Please design the nut for a 4 x 3 mm PFA tube joint that carries photoresist. Zero is the tip of the sleeve inside the tube, positive outward along the tube.

The tube is stretched to 5.25 mm over the sleeve, whose nose tapers at 30° to the axis. The nut has to press the tube's wall on that nose and pinch it by a quarter of its 0.5 mm thickness, a quarter turn after finger-tight. The nipple has an M9 x 1 thread from -4.5 mm back to -13.75 mm, then a plain 9 mm root to a shoulder at -16.25 mm, with no relief. On one joint in six, a gauge ring's face at -15.55 mm takes the shoulder's place and must not be reached at first tightening.

Fitters start it by hand and finish with a spanner. Solvent drips on it. Each pump has six, so 6,000 a year.

At 6,000 a year a small mould pays, and PFA withstands the solvents. The mould parts at the foot of the hexagon, and the walls have 0.5° of draft.

Inside, a 30° cone matches the nose. A quarter turn moves the nut 0.25 mm, and 0.25 x sin 30° = 0.125 mm, a quarter of the tube's wall.

The nut is 16 mm long, with its mouth at -14.5 mm when finger-tight. After the quarter turn, 1.5 mm remains to the shoulder, or 0.8 mm to the gauge ring, for retightening. The last 2.5 mm at the mouth is a plain skirt that slips over the end of the nipple's thread.

The barrel is round, 11.7 mm at the mouth and 11.9 mm near the hexagon, with 1.4 mm of wall outside the thread. The hexagon, 12 mm across flats and 6.5 mm long, sits at the outer end, where a spanner reaches it; its corners are cut to 13.4 mm.

CAD program (CadQuery, mm):

```python
"""Union nut."""

from math import cos, radians, tan
import cadquery as cq

DRAFT, EDGE, ROOT_R = 0.5, 0.3, 0.5
tube, tube_bore, thread, nut_l, nut_end = 4, 3, 9, 16, 1.5  # 4 x 3 tube, M9 x 1
flats, corners, hexagon_l = 12, 13.4, 6.5
NOSE_ANGLE = 30
SKIRT_L = 2.5
NUT_SEAT_Z = -0.7
NUT_FLOOR_Z = -0.3
NUT_PLAY = 0.2


def solid_section(outline, corner, radius):
    """The half section between an outline of (radius, height) corners and the axis, with one corner rounded."""
    points = [(0, outline[0][1]), *outline, (0, outline[-1][1])]
    return (
        cq.Sketch()
        .polygon([*points, points[0]])
        .vertices(cq.selectors.NearestToPointSelector((*corner, 0)))
        .fillet(radius)
        .reset()
    )


def revolved(section):
    return cq.Workplane("XZ").placeSketch(section).revolve(360, (0, 0, 0), (0, 1, 0))


def hexagon(across_flats, z):
    return cq.Workplane("XY", origin=(0, 0, z)).polygon(6, across_flats / cos(radians(30)))


def lean(height):
    """What a moulded wall of this height loses to draft."""
    return height * tan(radians(DRAFT))


def on_shoulder(d):
    """The (radius, height) outside the tube, where the nut bears."""
    return d / 2, (tube - tube_bore) / 2 * tan(radians(NOSE_ANGLE / 2)) + (tube - d) / 2 / tan(radians(NOSE_ANGLE))


def nut_hollow(*mouth):
    """The half section of the room in a nut: the bore for the tube, the cone that bears on it, the thread, then the corners of the mouth."""
    throat, corner = on_shoulder(tube + NUT_PLAY), (thread / 2, NUT_FLOOR_Z)
    cone = (throat[0] + (throat[1] - NUT_SEAT_Z) * tan(radians(NOSE_ANGLE)), NUT_SEAT_Z)
    return solid_section([(throat[0] + lean(nut_end), nut_end), throat, cone, corner, *mouth], corner, ROOT_R)


mouth, hexagon_z, run_out = nut_end - nut_l, nut_end - hexagon_l, corners - flats
root, crown = (flats / 2 - lean(hexagon_l), hexagon_z - run_out), (corners / 2 - lean(hexagon_l), nut_end)
thread_r, skirt_r, skirt_z = thread / 2, thread / 2 + EDGE, mouth + SKIRT_L

envelope = solid_section(
    [(flats / 2 - lean(nut_l), mouth), root, (corners / 2, hexagon_z), crown], crown, corners / 5
)
hollow = nut_hollow((thread_r, skirt_z), (skirt_r, skirt_z - EDGE), (skirt_r + lean(SKIRT_L), mouth))

nut = (
    hexagon(flats, hexagon_z)
    .extrude(hexagon_l, taper=DRAFT)
    .union(hexagon(flats, hexagon_z).extrude(mouth - hexagon_z))
    .intersect(revolved(envelope))
    .cut(revolved(hollow))
)

result = nut
```
